Job: the moving link of a robot neck's lowest hinge, carrying the rest of the neck. Datum: the hinge axis and the inner face of the frame's front wall.

- The frame's walls are 48 mm apart and its floor is 15.5 mm below the axis.
- Two bushings, 26.04 mm outside and 12 mm long, with flanges 0.9 mm thick, go in from the ends.
- The next frame is 28 mm wide and sits 14.5 mm above the axis, centred at 24 mm. It has M2.5 screws 8 mm along and 12 mm across from that centre, and two 2 mm dowels 12 mm across.
- The driving plate lies on the same level, with M2 screws at 4.5 mm, 8 mm to each side.
- A fixed stop 5 mm thick stands at 24 mm. At ±45° its slopes lie 3 mm from the axis.
- Torque: 1.225 N m. Four a year.

Everything above the hinge sits on this link, so it needs a true bore and a flat seat in one piece. It is milled from 6061.

The barrel is 46 mm long, which leaves 0.1 mm beside each bushing flange. One 26 mm bore runs right through, so both bushings share it, each with a 0.04 mm press. Below the axis it is round, at 15 mm radius, and clears the floor by 0.5 mm. Above, it is a 30 mm wide block with its top at 14.5 mm. The block ends at 38 mm, where the next frame ends.

The wall over the bore is only 1.5 mm, so the M2.5 threads stand 12 mm out, where the metal is deeper, and stop at 6.6 mm. The driving plate's M2 holes are 6 mm deep and do break into the bore, about 3.5 mm down, where the front bushing sits. They are deburred before it is pressed in, and their screws may reach at most 3 mm into the link.

A 6 mm slot across the underside lets the stop in. Its end faces lie 3 mm above the axis, to meet the stop's slopes flat.

The model, in FreeCAD:

```python
"""Tilt barrel."""

import FreeCAD as App
import Part
from FreeCAD import Vector

LEAD_IN = 0.3
DOWEL_D = 2
SEAT_THREAD = 6.6
SPAN = 48
FRAME_R = 14
BARREL_R, BARREL_FLAT, BARREL_GAP = 15, 14.5, 1
BUSH_D = 26
STOP_SLOT = 6
STOP_LEVEL = 3
PLATE_SCREW = (4.5, 8)
SEAT_SCREW = (8, 12)  # along and across the barrel that carries the next link
X = Vector(1, 0, 0)
Z = Vector(0, 0, 1)
BOTH = (-1, 1)


def block(xs, ys, zs):
    return Part.makeBox(xs[1] - xs[0], ys[1] - ys[0], zs[1] - zs[0], Vector(xs[0], ys[0], zs[0]))


def lead_in(mouth, into, d, sink):
    return Part.makeCone(sink / 2, d / 2, (sink - d) / 2, Vector(*mouth), into)


def holes(shape, mouths, into, d, depth, sink=0):
    """Holes from their mouths along `into`; sink is the diameter of a 90 degree countersink or lead-in."""
    for mouth in mouths:
        shape = shape.cut(Part.makeCylinder(d / 2, depth, Vector(*mouth), into))
        if sink:
            shape = shape.cut(lead_in(mouth, into, d, sink))
    return shape


def barrel(span, square_to):
    """The moving link of a module: round below, square above, with one bore for both bushings and the slot that ends on the stop block."""
    start, end = BARREL_GAP, span - BARREL_GAP
    tube = Part.makeCylinder(BARREL_R, end - start, Vector(start, 0, 0), X)
    tube = tube.cut(block((start - 1, end + 1), (-BARREL_R / 2, BARREL_R / 2), (BARREL_FLAT, BARREL_FLAT + BARREL_R)))
    square = block((start, square_to), (-BARREL_R, BARREL_R), (0, BARREL_FLAT))
    body = tube.fuse(square).removeSplitter()
    body = holes(body, [(start, 0, 0)], X, BUSH_D, end - start, BUSH_D + 2 * LEAD_IN)
    body = body.cut(lead_in((end, 0, 0), -X, BUSH_D, BUSH_D + 2 * LEAD_IN))
    body = body.cut(block((span / 2 - STOP_SLOT / 2, span / 2 + STOP_SLOT / 2), (-BARREL_R - 1, BARREL_R + 1), (-BARREL_R - 1, STOP_LEVEL)))
    return holes(body, [(PLATE_SCREW[0], s * PLATE_SCREW[1], BARREL_FLAT) for s in BOTH], -Z, 2, 6)


def seat_screws(middle):
    return [(middle + a * SEAT_SCREW[0], b * SEAT_SCREW[1], BARREL_FLAT) for a in BOTH for b in BOTH]


part = barrel(SPAN, SPAN / 2 + FRAME_R)
part = holes(part, seat_screws(SPAN / 2), -Z, 2.5, SEAT_THREAD)
part = holes(part, [(SPAN / 2, s * SEAT_SCREW[1], BARREL_FLAT) for s in BOTH], -Z, DOWEL_D, 5, DOWEL_D + 2 * LEAD_IN)

result = part.removeSplitter()
Part.show(result)
```
